A cold tank in a chiller must not sweat in a damp 32 °C room. This part covers the left half, split on the plane through the tank's axis. Datum: tank axis and cabinet underside; x to the rear, y left.

- Bay: x −58 to 118, y up to 60, z 17 to 304. Top flanges hang to z = 291; the left wall's 14 mm front flange must slide 9 mm rearward for removal.
- Tank with coil: 89 mm across, z 66 to 238. Cold parts need 10 mm of cover.
- Coil outlet at y = 41, z = 97 runs rearward and joins a 7.9 mm line. That line rises at x = 105 in a 22 mm sleeve, up to z = 191.
- A coiled capillary, 25.6 mm across, stands at x = 63, z 101 to 207.
- 9.5 mm water pipes leave upward at x = ±15. A drain drops at x = −15 and turns forward at z = 41, between screws in the front wall. All three leave the tank through 14 mm collars, which stand 6 mm proud of it.
- A 4.8 mm sensor well lies under the tank at z = 63.6, entered from the rear.
- 2,000 a year.

Expanded polystyrene, steam moulded, can fill the bay and follow the pipes in one piece. Splitting it on the tank's axis lets it close sideways over brazed pipework, and puts most passages on the parting face. Drawn faces have 1.5° of draft.

The main cavity has a 45.5 mm radius, 1 mm over the coil. It leaves 11 mm of foam at the front and 14 mm at the left. The half is 59.5 mm thick, with 25 mm bevels; the front one leaves room for the wall's flange to slide back.

A slot 16 mm high and 46 mm deep passes over the coil outlet and its joint. It opens into a rear recess, from x = 88 and z = 50 to 200, that houses the sleeved line. Solvent-free polyurethane sealant, gunned in round the line and the sensing tube, stops the slot and the sensor's channel there and keeps damp air off the tank. A round pocket holds the capillary coil.

The water-pipe channels are 9.5 mm, so the foam steadies the pipes. The body stops at z = 285, under the top flange; a narrower pad rises to 303.5 and keeps the block from lifting.

The part in OpenSCAD (millimetres):

```openscad
// Left insulation.

$fn = 96;

DEPTH = 178;
HEIGHT = 305;
DECK = 17;
TANK_X = 59;
TANK_BOTTOM = 66;
TANK_TOP = 238;
HEAD_T = 2;
HEAD_R = 16;
SOCKET = 8;  // depth of a brazed socket
COLLAR_D = 14;
DRAIN_X = -15;
WELL_X = -6;
WELL_CHANNEL = 6;
// from the tank's axis: the block fills its bay
FOAM_FRONT = 2.5 - TANK_X;
FOAM_REAR = DEPTH - 1.5 - TANK_X;
FOAM_T = 59.5;
FOAM_TOP = 285;
FOAM_BEVEL = 25;
FOAM_DRAFT = 1.5;
CAVITY_R = 45.5;
// in the block's rear, for suction line and sensing tube
RECESS_X = 88;
RECESS_ZS = [50, 200];
// on the block, under the cabinet's top
PAD_XS = [35, 100];
PAD_TOP = HEIGHT - 1.5;
TAIL_SLOT = 16;
SLOT_DEPTH = 46;
WATER = [9.5, 0.8];  // 3/8 in, for compression fittings
DISCHARGE = [4.76, 0.7];
CAPILLARY = [1.6, 0.5];
PORT_PITCH = 30;
DRAIN_Z = 41;
DRAIN_R = 19;
DRAIN_OUT = 12;
COIL_PITCH = 7;
COIL_TURNS = 15.5;
COIL_Z = 97;
COIL_TOP = COIL_Z + COIL_PITCH * COIL_TURNS;
CAPILLARY_COIL_X = 63;
CAPILLARY_COIL_R = 12;
PORTS = [for (s = [-1, 1]) [s * PORT_PITCH / 2, 0]];  // outlet, inlet
WELL = [WELL_X, 0, TANK_BOTTOM - DISCHARGE[0] / 2];  // from the tank's axis
eps = 0.01;

// A rectangular block from y = low to y = high, sized at y = 0 and narrowing with the draft towards +y.
module drafted(size, low, high, draft = FOAM_DRAFT) {
    start = [for (s = size) s - 2 * low * tan(draft)];
    end = [for (s = size) s - 2 * high * tan(draft)];
    translate([0, low, 0])
        rotate([-90, 0, 0])
            linear_extrude(height = high - low, scale = [end[0] / start[0], end[1] / start[1]])
                square(start, center = true);
}

module drain_line() {
    bend_x = DRAIN_X - DRAIN_R;
    bend_z = DRAIN_Z + DRAIN_R;
    translate([DRAIN_X, 0, bend_z - eps])
        cylinder(d = WATER[0], h = TANK_BOTTOM + HEAD_T - bend_z + eps);
    translate([bend_x, 0, bend_z])
        rotate([-90, 0, 0])
            rotate_extrude(angle = 90)
                translate([DRAIN_R, 0])
                    circle(d = WATER[0]);
    translate([-TANK_X - DRAIN_OUT, 0, DRAIN_Z])
        rotate([0, 90, 0])
            cylinder(d = WATER[0], h = bend_x + TANK_X + DRAIN_OUT + eps);
}

// A rectangular recess through the half, sized at y = 0 and widening with the draft towards +y.
module recess(x, z, width, height) {
    translate([x, 0, z])
        drafted([width, height], -eps, FOAM_T + eps, -FOAM_DRAFT);
}

// Half of the block, on the tank's axis: the half at +y. The cabinet traps it on all six sides.
module foam_block() {
    difference() {
        union() {
            difference() {
                translate([(FOAM_FRONT + FOAM_REAR) / 2, 0, (DECK + FOAM_TOP) / 2])
                    drafted([FOAM_REAR - FOAM_FRONT, FOAM_TOP - DECK], 0, FOAM_T);
                recess(RECESS_X + DEPTH / 2, (RECESS_ZS[0] + RECESS_ZS[1]) / 2, DEPTH, RECESS_ZS[1] - RECESS_ZS[0]);
                recess(FOAM_FRONT, DRAIN_Z, 18, 22);  // clears the drain screws
            }
            // pad
            translate([(PAD_XS[0] + PAD_XS[1]) / 2, 0, PAD_TOP - 15])
                drafted([PAD_XS[1] - PAD_XS[0], 30], 0, FOAM_T - 15);
        }
        // bevels
        for (x = [FOAM_FRONT, FOAM_REAR])
            translate([x, FOAM_T, 0])
                cylinder(r = FOAM_BEVEL, h = HEIGHT, $fn = 4);
    }
}

// Lets a half pass over the coil's tail and its joint, which lie on z = 0.
module tail_slot(length) {
    translate([length / 2, 0, 0])
        drafted([length, TAIL_SLOT], -eps, SLOT_DEPTH);
}

// A round room in the foam, with its ends coned for draft.
module pocket(radius, low, high, corner) {
    rotate_extrude()
        intersection() {
            // the cones' lines run on past the axis, so that only the outer corners are rounded
            offset(r = corner)
                offset(delta = -corner)
                    polygon([
                        [-radius, low - 1.5],
                        [radius, low + 0.5],
                        [radius, high - 0.5],
                        [-radius, high + 1.5]
                    ]);
            translate([0, low - 1])
                square([radius + 1, high - low + 2]);
        }
}

difference() {
    foam_block();

    pocket(CAVITY_R, TANK_BOTTOM, TANK_TOP, HEAD_R);

    // holds the capillary's coil
    translate([CAPILLARY_COIL_X, 0, 0])
        pocket(CAPILLARY_COIL_R + CAPILLARY[0] / 2 + 0.1, COIL_Z, COIL_TOP + 4, 2);

    // collars of the drain and the ports
    translate([DRAIN_X, 0, 0])
        pocket(COLLAR_D / 2 + 1, TANK_BOTTOM - SOCKET, TANK_BOTTOM + 4, 1);
    for (p = PORTS)
        translate(p)
            pocket(COLLAR_D / 2 + 1, TANK_TOP - 4, TANK_TOP + SOCKET, 1);

    // close on the tubes, to steady them
    for (p = PORTS)
        translate([p[0], p[1], TANK_TOP])
            cylinder(d = WATER[0], h = FOAM_TOP);

    translate([WELL[0] - 4, WELL[1], WELL[2]])
        rotate([0, 90, 0])
            cylinder(d = WELL_CHANNEL, h = DEPTH);
    drain_line();
    translate([0, 0, COIL_Z])
        tail_slot(FOAM_REAR);
}
```
